Job: close the inspection window in a grinding head's belt case, and carry the disc guard on the outside.

- Window: a bore of 44, 18 deep, in a flat face. Behind it runs a belt, which nothing may touch.
- Round the window are three M4 threads, 10 deep, on a circle of 57, one of them at 12 o'clock.
- The guard stands on a foot 38 wide and 20 high, centred 11.6 above the window's centre. Two M5 screws, 10 to each side at that height, reach 10 deep into this piece.
- The guard's foot needs a flat seat 5 in front of the case.
- The guard reaches 85 beyond its seat and gets knocked.
- Water and stone slurry outside.
- It comes off whenever the belt is checked.

All sizes in mm. Quantity: 200 a year.

The window is round, so the cap is a turned plug with a flange, in 6061-T6, with five holes drilled afterwards.

The flange is 66 across and 5 thick, which puts the guard's seat at the right height. It covers the three M4 screws, and their heads stay clear of the guard's foot: the top one begins 25 above the centre and the foot ends at 21.6.

The guard's M5 screws must hold against knocks, and 5 mm of flange gives them too little thread. Both lie within the window's circle, so I leave the spigot solid and 10 long. The threads then run through 15 mm of metal, and the screws use 10 of it. The spigot still ends 8 short of the belt room.

At 43.96 it fits the 44 bore closely and takes the side force of a knock directly. The three small screws take the tilt: the guard's tip is 90 from the case, so a knock of 1 kN there pulls up to 1.2 kN on one of them. An M4 screw of class 8.8 yields at about 5.6 kN, so they hold.

Laid dry, metal on metal, the flange would let slurry creep in to the belt, and so would the M5 threads, which run right through to the belt room. So the flange goes on with liquid gasket, spread all round between the window and the M4 screws and renewed each time the cap comes off. The M5 screws go in with medium-strength thread-locking compound, which seals their threads and keeps knocks from working them loose.

The part in FreeCAD (millimetres):

```python
"""Belt cap."""

import math
import FreeCAD as App
import Part
from FreeCAD import Vector

LEAD = 0.5
PLAY = 0.04
CLEARANCE = {4: 4.5}


def polar(r, angle):
    return r * math.cos(math.radians(angle)), r * math.sin(math.radians(angle))


def circle_of(d, count, start=0):
    return [polar(d / 2, start + 360 * k / count) for k in range(count)]


HEAD_BELT_CENTRES = 74.4
BELT_WINDOW_D = 44  # shows the belt and reaches the motor's screws
BELT_CAP_D, BELT_CAP, BELT_CAP_SPIGOT, BELT_CAP_RING = 66, 5, 10, circle_of(57, 3, 90)
GUARD_POST = (38, 20, 86)
GUARD_SCREWS = [(-10, GUARD_POST[2]), (10, GUARD_POST[2])]
GUARD_TAP_D = 5  # thread-locking compound on the screws seals them


def turned(profile):
    """Revolves corners (r, z) about the z axis."""
    points = [Vector(r, 0, z) for r, z in profile]
    face = Part.Face(Part.makePolygon(points + points[:1]))
    return face.revolve(Vector(0, 0, 0), Vector(0, 0, 1), 360)


def drill(at, d, bottom, over=1):
    """Through holes from the cap's top face to below the given bottom."""
    height = BELT_CAP - bottom + 2 * over
    return [Part.makeCylinder(d / 2, height, Vector(x, y, bottom - over)) for x, y in at]


spigot_r = (BELT_WINDOW_D - PLAY) / 2
flange_r = BELT_CAP_D / 2

# its flange goes on with liquid gasket
cap = turned([
    (0, -BELT_CAP_SPIGOT),
    (spigot_r - LEAD, -BELT_CAP_SPIGOT),
    (spigot_r, -BELT_CAP_SPIGOT + LEAD),
    (spigot_r, 0),
    (flange_r - LEAD, 0),
    (flange_r, LEAD),
    (flange_r, BELT_CAP - LEAD),
    (flange_r - LEAD, BELT_CAP),
    (0, BELT_CAP),
])

holes = drill(BELT_CAP_RING, CLEARANCE[4], 0)
holes += drill([(x, y - HEAD_BELT_CENTRES) for x, y in GUARD_SCREWS], GUARD_TAP_D, -BELT_CAP_SPIGOT)

result = cap.cut(holes)
Part.show(result)
```
